The column of a robot's mast carries a head on top and a lamp housing on each side. Datum: its axis at the lower end; y backward.
- It is 518 mm long between a foot plate and the head. Both are fixed by four M5 screws at 60 mm across by 57 mm fore and aft.
- Lamp housings lie flat on its sides, 38 mm from the axis. On each side M3 screws go in at y -3.5 and 17.5, at heights 171 and 504. Lamp leads come through at y 7, heights 187 and 488, in 10 mm sleeves.
- A collar lies on its back face, at y 36, with M3 screws at x ±18, height 149.
- Inside: a 40 mm mist duct on the axis, with cables beside it.
- Load: 65 N sideways at the head, 37 N m at the foot.
- Exposed to UV-C light and disinfectant mist. 200 a year.

The same section is needed from end to end, with screw threads at both ends. An extrusion gives that from one die, and 200 pieces use about 104 m a year.

The section is 76 x 72 mm outside and 67 x 66 mm inside. The duct then has about 13 mm beside it all round for cables. Strength doesn't govern: 37 N m on this section gives about 1.4 MPa.

The walls follow the threads. The sides are 4.5 mm, which gives the lamp screws nine turns of M3. Front and back are 3 mm, and six turns are enough for the light collar. A solid land in each inner corner holds a 4.2 mm port along the whole length, tapped M5 for 14 mm at each end, so no end plates need welding.

After sawing, the side holes are drilled straight through both walls. Powder coating protects the aluminium from mist; the threads are masked. UV-C light doesn't harm the metal but slowly chalks the coating, epoxy soonest, so the powder is an exterior-grade polyester.

The model, in FreeCAD:

```python
"""Mast spine."""

import FreeCAD as App
import Part
from FreeCAD import Vector

COLLAR_TOP = 995
MAST_TOP = 1356
TOP_SHELF_Z = 818
TOP_SHELF_T = 8
TOP_SHELF_TOP = TOP_SHELF_Z + TOP_SHELF_T
MAST_D = 72
SPINE_W = 76
COLLAR_SCREWS = [(x, COLLAR_TOP - 8) for x in (-18, 18)]  # (x, z)
FOOT_T = 12
PORT_PITCH = (60, 57)
PORT_TAP = 14
SPINE_Z = TOP_SHELF_TOP + FOOT_T
SPINE_L = MAST_TOP - SPINE_Z
LAMP_Z = (COLLAR_TOP + MAST_TOP) / 2
LAMP_Y = 7
HOLDER_T = 12
HOLDER_FACE = 144.5
HOLDER_SCREW = 22
HOLDER_PITCH = 21


def grid(pitch_x, pitch_y, at=(0, 0)):
    """The corners of a rectangle; with one pitch 0, the ends of a line."""
    return sorted({(at[0] + i * pitch_x / 2, at[1] + j * pitch_y / 2) for i in (-1, 1) for j in (-1, 1)})


def bore(shape, d, depth, at, along=Vector(0, 0, 1)):
    return shape.cut([Part.makeCylinder(d / 2, depth, point, along) for point in at])


TAP_DRILL = {3: 2.5, 4: 3.3, 5: 4.2, 6: 5, 8: 6.8, 10: 8.5}
HOLDER_SCREWS = grid(HOLDER_PITCH, 2 * (HOLDER_FACE + HOLDER_SCREW), (LAMP_Y, 0))  # (y, z) from the housing's middle
HOLDER_WAYS = grid(0, 2 * HOLDER_FACE + HOLDER_T, (LAMP_Y, 0))


def bar(width, depth, x=0, y=0):
    """A bar of the spine's length, centred on (x, y)."""
    return Part.makeBox(width, depth, SPINE_L, Vector(x - width / 2, y - depth / 2, 0))


def round_corners(shape, radius):
    return shape.makeFillet(radius, [e for e in shape.Edges if e.BoundBox.ZLength > SPINE_L / 2])


def spine_profile():
    hollow = bar(SPINE_W - 9, MAST_D - 6).cut([bar(10, 10, x, y) for x, y in grid(*PORT_PITCH)])
    profile = round_corners(bar(SPINE_W, MAST_D), 1.5).cut(round_corners(hollow, 2))
    return bore(profile, TAP_DRILL[5], SPINE_L, [Vector(x, y, 0) for x, y in grid(*PORT_PITCH)])  # screw ports


lamps = LAMP_Z - SPINE_Z
spine = spine_profile()
spine = bore(spine, 5, PORT_TAP, [Vector(x, y, 0) for x, y in grid(*PORT_PITCH)])
spine = bore(spine, 5, PORT_TAP, [Vector(x, y, SPINE_L - PORT_TAP) for x, y in grid(*PORT_PITCH)])
spine = bore(spine, 3, 2 * SPINE_W, [Vector(-SPINE_W, y, lamps + z) for y, z in HOLDER_SCREWS], Vector(1, 0, 0))
spine = bore(spine, 10, 2 * SPINE_W, [Vector(-SPINE_W, y, lamps + z) for y, z in HOLDER_WAYS], Vector(1, 0, 0))
spine = bore(spine, 3, MAST_D, [Vector(x, 0, z - SPINE_Z) for x, z in COLLAR_SCREWS], Vector(0, 1, 0))

result = spine
Part.show(result)
```
